First reduction gear of a micro servo, next to the motor, where whine starts. Heights are from its underside.
- It turns at about 5,200 rpm on a fixed 1.18 mm steel pin, greased, resting on a plastic pad.
- Driven by a 9-tooth pinion, module 0.2, 20 degrees, profile shift +0.45, tip 2.34 mm, at 5.6 mm centres and z -0.25 to 1.25. Ratio 47:9.
- Drives a 32-tooth brass wheel, module 0.3, shift -0.5, tip 9.95 mm, at 6 mm centres and z 1.2 to 2.1. Ratio 4:1.
- Another gear sits above it on the pin from z 2.25.
- Below z 1.2 it must clear a 1.95 mm hub on the 6 mm axis; the case leaves a 10.1 mm circle.
- Stall torque 5.9 mN m, for seconds.
- The shop's finest hob is module 0.3. Yearly need: 50,000.

Module 0.2 can't be hobbed here, and whine matters most at this speed. Both point to moulding the gear in acetal, wheel and pinion as one, which also does away with a press joint.

The wheel has 47 teeth, 9.66 mm over the tips and 0.9 mm thick. That leaves 0.2 mm to the neighbouring hub and 0.3 mm of height to the brass wheel. The pinion has 8 teeth and runs on to 2.25 mm, where its end meets the next gear.

A profile shift of +0.5 puts the pinion's root at 1.95 mm, which leaves 0.37 mm of plastic round the 1.2 mm bore; unshifted teeth would leave 0.22. The wheel takes the opposite shift to its mate and gives up 0.03 mm for backlash.

The gate sits on the axis, and the drill that sizes the bore takes its scar away. The pinion's teeth carry about 5 N at stall, which should be tested warm.

The part in build123d (millimetres):

```python
"""Gear 1. Wheel and pinion moulded as one"""

import math
from build123d import *

UP = (Align.CENTER, Align.CENTER, Align.MIN)
DRAFT = 0.5


def tan(angle):
    return math.tan(math.radians(angle))


def sin(angle):
    return math.sin(math.radians(angle))


def cos(angle):
    return math.cos(math.radians(angle))


STAGE_1 = dict(module=0.2, pinion=9, wheel=47, shifts=(0.45, -0.45), tips=(2.34, 9.66), backlash=0.03)
STAGE_2 = dict(module=0.3, pinion=8, wheel=32, shifts=(0.5, -0.5), tips=(3.24, 9.95), backlash=0.03)  # 10:38 at module 0.25 needs a finer hob
PRESSURE_ANGLE = 20
PINION_ROOT_ROUND, WHEEL_ROOT_ROUND = 0.15, 0.45  # how high the root's arc rises, in modules


def pinion_of(stage):
    return dict(module=stage["module"], teeth=stage["pinion"], shift=stage["shifts"][0], tip=stage["tips"][0], thinning=0, rounding=PINION_ROOT_ROUND)


def wheel_of(stage):
    return dict(module=stage["module"], teeth=stage["wheel"], shift=stage["shifts"][1], tip=stage["tips"][1], thinning=stage["backlash"], rounding=WHEEL_ROOT_ROUND)


COVER_H = 5.5
MIDDLE_H = 11
UPPER_SEAM = COVER_H + MIDDLE_H
DECK_SINK = 0.8
DECK_TOP = UPPER_SEAM - DECK_SINK
PIN_BORE = 1.2
GEAR_1_LEAD = 0.15
THRUST_PAD_H = 0.25
WHEEL_1_T = 0.9
WHEEL_2_T = 0.9
WHEEL_GAP = 0.3
GEAR_1_Z = DECK_TOP + THRUST_PAD_H
WHEEL_2_Z = GEAR_1_Z + WHEEL_1_T + WHEEL_GAP
WHEEL_3_Z = WHEEL_2_Z + WHEEL_2_T + WHEEL_GAP
GEAR_3_Z = WHEEL_3_Z - WHEEL_GAP / 2
PINION_1_L = GEAR_3_Z - GEAR_1_Z - WHEEL_1_T


def polar(radius, angle):
    return radius * cos(angle), radius * sin(angle)


def flank(gear, radius, side, tooth):
    """The point of a tooth's flank at that radius: an involute, and radial below the base circle."""
    pitch_r = gear["module"] * gear["teeth"] / 2
    thickness = gear["module"] * (math.pi / 2 + 2 * gear["shift"] * tan(PRESSURE_ANGLE)) - gear["thinning"]
    at_pitch, here = (math.acos(min(pitch_r * cos(PRESSURE_ANGLE) / r, 1)) for r in (pitch_r, radius))
    half = thickness / (2 * pitch_r) + math.tan(at_pitch) - at_pitch - math.tan(here) + here
    return polar(radius, tooth * 360 / gear["teeth"] + side * math.degrees(half))


def toothed(gear):
    """A gear's outline, with a tooth on +X and rounded roots."""
    module, teeth, tip_r = gear["module"], gear["teeth"], gear["tip"] / 2
    root_r = module * (teeth / 2 - 1.25 + gear["shift"])
    round_r = root_r + module * gear["rounding"]
    start_r = max(module * teeth / 2 * cos(PRESSURE_ANGLE), round_r)
    radii = [start_r + (tip_r - start_r) * share for share in (0, 0.1, 0.3, 0.65, 1)]
    with BuildSketch(mode=Mode.PRIVATE) as outline:
        with BuildLine():
            for tooth in range(teeth):
                for side in (-1, 1):
                    points = [flank(gear, radius, side, tooth) for radius in radii]
                    ThreePointArc(*points[:3])
                    ThreePointArc(*points[2:])
                    if start_r > round_r:
                        Line(flank(gear, round_r, side, tooth), points[0])
                ThreePointArc(flank(gear, tip_r, -1, tooth), polar(tip_r, tooth * 360 / teeth), flank(gear, tip_r, 1, tooth))
                ThreePointArc(flank(gear, round_r, 1, tooth), polar(root_r, (tooth + 0.5) * 360 / teeth), flank(gear, round_r, -1, tooth + 1))
        make_face()
    return outline.sketch


def bore(diameter, depth, draft=DRAFT, lead=0.0, down=False):
    """Cuts a cored hole at each current location: diameter at the mouth, with draft and a lead-in."""
    turn = (180, 0, 0) if down else (0, 0, 0)
    if draft:
        Cone(diameter / 2, diameter / 2 - depth * tan(draft), depth, rotation=turn, align=UP, mode=Mode.SUBTRACT)
    else:
        Cylinder(diameter / 2, depth, rotation=turn, align=UP, mode=Mode.SUBTRACT)
    if lead:
        Cone(diameter / 2 + lead, diameter / 2 - lead / 2, 1.5 * lead, rotation=turn, align=UP, mode=Mode.SUBTRACT)


with BuildPart() as gear:
    extrude(toothed(wheel_of(STAGE_1)), WHEEL_1_T)
    with BuildSketch(Plane.XY.offset(WHEEL_1_T)):
        add(toothed(pinion_of(STAGE_2)))
    extrude(amount=PINION_1_L)
    bore(PIN_BORE, WHEEL_1_T + PINION_1_L, draft=0, lead=GEAR_1_LEAD)

result = gear.part
```
